Bucket seats in an open two-seater are held by their sides. Design the bracket that joins one side of a seat to the frame; the same piece must fit left and right.

Datum: the seat's side face, and the level of the frame's supports. The seat has two M8 threads in that face, 290 mm apart along the car and 100 mm up. The supports have M8 screws at the same 290 mm spacing, 40 mm inboard of the seat's face, under the seat. They are narrow: count on 40 mm of length at each screw.

Seat and occupant weigh 72 kg and may see 2.3 g on a bump, shared by two brackets. It is outdoors and in full view. Eight a year.

The two screw rows lie at right angles, so this is an angle: a 350 mm long strip, laser cut and bent once. 5052 is used because it bends cold to a 6 mm inside radius without cracking. The piece is symmetrical end to end, so it serves both sides.

The foot reaches 62 mm inboard, 22 mm past its screws. The upright is 122 mm high, 22 mm above the seat's screws. All four holes are 9 mm.

Half of 72 kg at 2.3 g is 812 N, acting 42 mm from the foot's screws: 34 N·m. If only the 40 mm at each support works, less the 9 mm hole, 4.76 mm sheet is bent to 146 MPa, about three quarters of its yield.

A 220 × 30 mm slot saves 82 g. It ends short of the screws, so the load runs straight down beside it. Black anodising suits the weather and the view.

The model, in CadQuery:

```python
"""Seat mount. An angle whose upright has its inner face on x = 0, and whose foot points inboard."""

import math
import cadquery as cq

CLEAR = {3: 3.4, 4: 4.5, 5: 5.5, 6: 6.6, 8: 9, 10: 11, 12: 13}  # ISO 273 clearance holes

T5 = 4.76
RAIL_X = 200
SEAT_BOLTS = 290
SEAT_BOLT_Z = 100
SEAT_SIDE = 240
MOUNT_LONG, MOUNT_TOP, MOUNT_FOOT, MOUNT_BEND = 350, 122, 62, 6


def seat_mount_upright():
    """The upright of a seat mount, along the car and up from the top of the bend."""
    bottom = MOUNT_BEND + T5
    return (
        cq.Workplane("YZ")
        .polyline([(-MOUNT_LONG / 2, bottom), (MOUNT_LONG / 2, bottom), (MOUNT_LONG / 2, 60), (MOUNT_LONG / 2 - 10, MOUNT_TOP), (10 - MOUNT_LONG / 2, MOUNT_TOP), (-MOUNT_LONG / 2, 60)])
        .close()
        .extrude(T5)
        .edges("|X and (not <Z)")
        .fillet(16)
        .copyWorkplane(cq.Workplane("YZ", origin=(T5, 0, 0)))
        .pushPoints([(s * SEAT_BOLTS / 2, SEAT_BOLT_Z) for s in (1, -1)])
        .hole(CLEAR[8], T5)
        .center(0, 44)
        .slot2D(220, 30)
        .cutBlind(-T5)
    )


outer = MOUNT_BEND + T5
diagonal = math.sqrt(0.5)

angle = (
    cq.Workplane("XZ")
    .moveTo(-MOUNT_FOOT, 0)
    .lineTo(-MOUNT_BEND, 0)
    .threePointArc((-MOUNT_BEND + outer * diagonal, outer - outer * diagonal), (T5, outer))
    .lineTo(0, outer)
    .threePointArc((-MOUNT_BEND + MOUNT_BEND * diagonal, outer - MOUNT_BEND * diagonal), (-MOUNT_BEND, T5))
    .lineTo(-MOUNT_FOOT, T5)
    .close()
    .extrude(MOUNT_LONG / 2, both=True)
)

mount = (
    angle.union(seat_mount_upright())
    .copyWorkplane(cq.Workplane("XY", origin=(0, 0, T5)))
    .pushPoints([(RAIL_X - SEAT_SIDE, s * SEAT_BOLTS / 2) for s in (1, -1)])
    .hole(CLEAR[8], T5)
)

result = mount
```
